- The stiff sole plate of a walking robot's foot; it serves left and right. 200 a year.
- Datum: the point under the ankle axis, on the leg's middle line.
- Above it stands the ankle bracket, whose flat foot runs from 25 mm ahead to 38 mm behind and is 26 mm wide. It has four M5 threads, 11 mm deep, at 7.5 mm either side, 22 mm ahead and 30 mm behind.
- Below it a rubber sole is glued on, 168 mm ahead to 82 mm behind and 102 mm wide. Nothing may stand out into it.
- Toe and heel caps screw down with M3, at 20 mm either side, 95 mm ahead, and 18 mm either side, 60 mm behind.
- Load: 795 N as far as 146 mm ahead; allow double for landing.

The plate is a cantilever from the bracket's front edge. With 795 N at 146 mm, the lever is 121 mm and the moment 96 N m. The plate is 90 mm wide there, less the recesses of two screws. At 8 mm thick it sees about 115 MPa, and 230 on landing, just under the 240 or so at which 6061 yields. At 6 mm the landing would reach 355 MPa even without the recesses, and bend it.

It is 230 mm long, and the rubber stands out all round it. Only the toe is lightened, by a pocket 4 mm deep. It starts where the moment has fallen to a third.

The M5 heads sink 5.2 mm into the underside, so the sole lies flat. That leaves 2.8 mm under each head. The caps' threads are tapped straight through. Two milling set-ups, one from each face, finish the piece, and its symmetry makes it fit both feet.

CAD program (CadQuery, mm):

```python
"""Foot plate. The origin is on the ankle axis, 80 above the floor, so the plate lies from z = -75 to -67; y points to the heel."""

import math
import cadquery as cq

ANKLE_Z = 80
CLEAR = {2.5: 2.9, 3: 3.4, 4: 4.5, 5: 5.5, 6: 6.6, 8: 9, 10: 11, 12: 13}
CBORE = {2.5: 5, 3: 6.2, 4: 8, 5: 9.5, 6: 11}
SUNK = 0.2  # a head lies this far under the face
SOLE_T, FOOT_T = 5, 8
FOOT_SCREWS = [(x, y) for x in (-7.5, 7.5) for y in (-22, 30)]
SHOE_POSTS = {-1: ((-20, -95), (20, -95)), 1: ((-18, 60), (18, 60))}


def both_sides(*corners):
    """Corners of the right half, from the bottom up, followed by their mirror images."""
    return (*corners, *((-u, v, r) for u, v, r in corners[::-1] if u))


def slab(start, end, *corners):
    """Extrudes an outline along z from start to end; its edge runs anticlockwise round circles (x, y, r)."""
    following = corners[1:] + corners[:1]
    normals = [
        math.atan2(b[1] - a[1], b[0] - a[0]) - math.acos((a[2] - b[2]) / math.dist(a[:2], b[:2]))
        for a, b in zip(corners, following)
    ]

    def on(c, t):
        return c[0] + c[2] * math.cos(t), c[1] + c[2] * math.sin(t)

    profile = cq.Workplane("XY", origin=(0, 0, start)).moveTo(*on(corners[0], normals[-1]))
    for k, c in enumerate(corners):
        come, go = normals[k - 1], normals[k]
        sweep = (go - come) % math.tau
        profile = profile.threePointArc(on(c, come + sweep / 2), on(c, go)).lineTo(*on(following[k], go))
    return profile.close().extrude(end - start)


def drill(z, spots, d, depth):
    """Round tools of diameter d, standing on height z."""
    return cq.Workplane("XY", origin=(0, 0, z)).pushPoints(spots).circle(d / 2).extrude(depth)


FOOT_TOP = SOLE_T + FOOT_T - ANKLE_Z
FOOT_BOTTOM = FOOT_TOP - FOOT_T


def make_foot_plate():
    plate = slab(FOOT_BOTTOM, FOOT_TOP, *both_sides((4, -122, 35), (16, -10, 30), (10, 42, 31)))
    plate = plate.cut(slab(FOOT_TOP - FOOT_T / 2, FOOT_TOP, *both_sides((0, -124, 21), (20, -114, 8))))  # only the toe is lightened
    plate = plate.cut(drill(FOOT_BOTTOM, FOOT_SCREWS, CLEAR[5], FOOT_T))
    plate = plate.cut(drill(FOOT_BOTTOM, FOOT_SCREWS, CBORE[5], 5 + SUNK))
    return plate.cut(drill(FOOT_BOTTOM, SHOE_POSTS[-1] + SHOE_POSTS[1], 3, FOOT_T))


result = make_foot_plate()
```
